Here's the turning part of a small air cock, worked by a therapist's fingers. It opens or shuts one line at up to 1.5 bar.

Datum is the port's centre, z up, air along y. The plug turns in a greased rubber liner, 6 mm in bore before fitting and from z = -2.8 to 2.8, with 2.6 mm ports. The liner's bore must be pressed outward by 0.2 mm a side; it then grows about 1 mm taller and must be held down. The barrel round it is 8.8 mm in bore at the port, widening 0.8 degrees a side up to its rim at z = 10. Its floor ends at z = -4 and has a 6.7 mm hole. A notch in the rim, 5.15 mm deep, limits the turn; it runs from 17 degrees before +y to 77 after, or to 107 on one cock.

Four cocks stand in a row 15.5 mm apart, so handles must pass each other; the one with the longer notch stands alone. A shove of 50 N may hit the handle's end. The plug must stay in, yet come out for service. 150,000 a year.

Acetal slides well on greased rubber and is stiff enough for a small handle, so plug and handle are one injection moulding. Two jaws form the port and stem; the rubber closes over their seam.

The stem is 6.4 mm, which gives the liner its squeeze, with a 2.2 mm port. A 7.2 mm lip at z = 3.8 holds the liner down after it has grown. Below the barrel a groove takes a 5 mm E-clip, which comes off for service.

The handle is 27 mm long with 4.6 mm wings on a 10.5 mm hub. At 60 degrees a wing clears the next hub by 0.5 mm.

A lug 34 degrees wide and 5 mm tall runs in the notch. 50 N at 13.5 mm gives 126 N on it at 5.35 mm radius, or 16 MPa on its face. The wing sees about 24 MPa where it leaves the hub.

Hub, wings and stem are cored to even out the walls, leaving a 4.8 mm web round the port.

CAD program (CadQuery, mm):

```python
"""Cock plug."""

import math
import cadquery as cq

DRAFT = 1
LEAD_IN = 0.3
PASSAGE = 2.2
BARREL_D, BARREL_TOP, BARREL_FOOT, BARREL_DRAFT = 12.6, 10, -4, 0.8
SEAT_D, SEAT_FLOOR = 8.8, -2.8  # the barrel's bore at the port
LINER_SWELL, LIP_D = 1, 7.2  # it grows this much under the squeeze, and a lip of the plug then holds it down
GLAND_TOP = 6  # round the lip it has room to bulge: the gland is 77% full, and 82% with a liner 0.1 over on both faces
PLUG_D, PLUG_END, PLUG_CORE_D, PLUG_WEB = 6.4, -6.1, 3, 2.4
CLIP_BORE = 5
CLIP_GROOVE = 0.8
RUN, END_PLAY = 0.3, 0.15
HUB_D, HUB_HOLE, HANDLE, WING_W, HANDLE_TOP, HANDLE_R = 10.5, 5, 27, 4.6, 15, 1
WING_WALL = 1.5
LUG_ANGLE, LUG_H, LUG_R = 34, 5, 6.5  # bears 50 N on a wing's tip


def level(z):
    return cq.Workplane("XY", origin=(0, 0, z))


def seat_radius(z):
    return SEAT_D / 2 + z * math.tan(math.radians(BARREL_DRAFT))


def sector(z, radius, start, end):
    """A sector about the origin, between two angles under 180 degrees apart."""
    first, middle, last = [
        (radius * math.cos(math.radians(a)), radius * math.sin(math.radians(a)))
        for a in (start, (start + end) / 2, end)
    ]
    return level(z).moveTo(0, 0).lineTo(*first).threePointArc(middle, last).close()


under, shoulder = BARREL_TOP + END_PLAY, BARREL_FOOT - END_PLAY
step, collar = LINER_SWELL - SEAT_FLOOR, shoulder - CLIP_GROOVE

hub = level(under).circle(HUB_D / 2).extrude(HANDLE_TOP - under, taper=DRAFT)
plug = (
    level(under)
    .slot2D(HANDLE, WING_W, 90)
    .extrude(HANDLE_TOP - under, taper=DRAFT)
    .union(hub)
)
plug = (
    plug.edges()
    .filter(
        lambda e: e.BoundingBox().zlen > 1
        and abs(e.Center().y) < HUB_D / 2
        and abs(e.Center().x) < WING_W
    )
    .fillet(WING_W / 2)
)
plug = plug.faces(">Z").edges().fillet(HANDLE_R)

wing_hollows = (
    level(under)
    .rarray(1, HANDLE / 2 - WING_WALL + LUG_R + LEAD_IN, 1, 2)
    .slot2D(HANDLE / 2 - WING_WALL - LUG_R - LEAD_IN, WING_W - 2 * WING_WALL, 90)
    .extrude(HANDLE_TOP - under - WING_WALL, taper=DRAFT)
)
plug = plug.cut(wing_hollows)

stem = (
    cq.Workplane("XZ")
    .polyline([
        (0, PLUG_END),
        (PLUG_D / 2 - LEAD_IN, PLUG_END),
        (PLUG_D / 2, PLUG_END + 2 * LEAD_IN),
        (PLUG_D / 2, collar),
        (CLIP_BORE / 2, collar),
        (CLIP_BORE / 2, shoulder),
        (PLUG_D / 2 - LEAD_IN, shoulder),
        (PLUG_D / 2, shoulder + 2 * LEAD_IN),
        (PLUG_D / 2, step),
        (LIP_D / 2, step),
        (LIP_D / 2, GLAND_TOP),
        (seat_radius(GLAND_TOP) - RUN / 2, GLAND_TOP),
        (seat_radius(under) - RUN / 2, under),
        (0, under),
    ])
    .close()
    .revolve(360, (0, 0, 0), (0, 1, 0))
)
lug = sector(under, LUG_R, 90 - LUG_ANGLE / 2, 90 + LUG_ANGLE / 2).extrude(-LUG_H, taper=DRAFT)
plug = plug.union(stem).union(lug)

for face, floor, diameter in ((HANDLE_TOP, PLUG_WEB, HUB_HOLE), (PLUG_END, -PLUG_WEB, PLUG_CORE_D)):
    plug = plug.cut(level(face).circle(diameter / 2).extrude(floor - face, taper=DRAFT))
plug = (
    plug.faces(">Z")
    .edges(cq.selectors.NearestToPointSelector((0, 0, HANDLE_TOP)))
    .fillet(HANDLE_R / 2)
)

passage = cq.Workplane("XZ").circle(PASSAGE / 2).extrude(BARREL_D / 2, both=True)
result = plug.cut(passage)
```
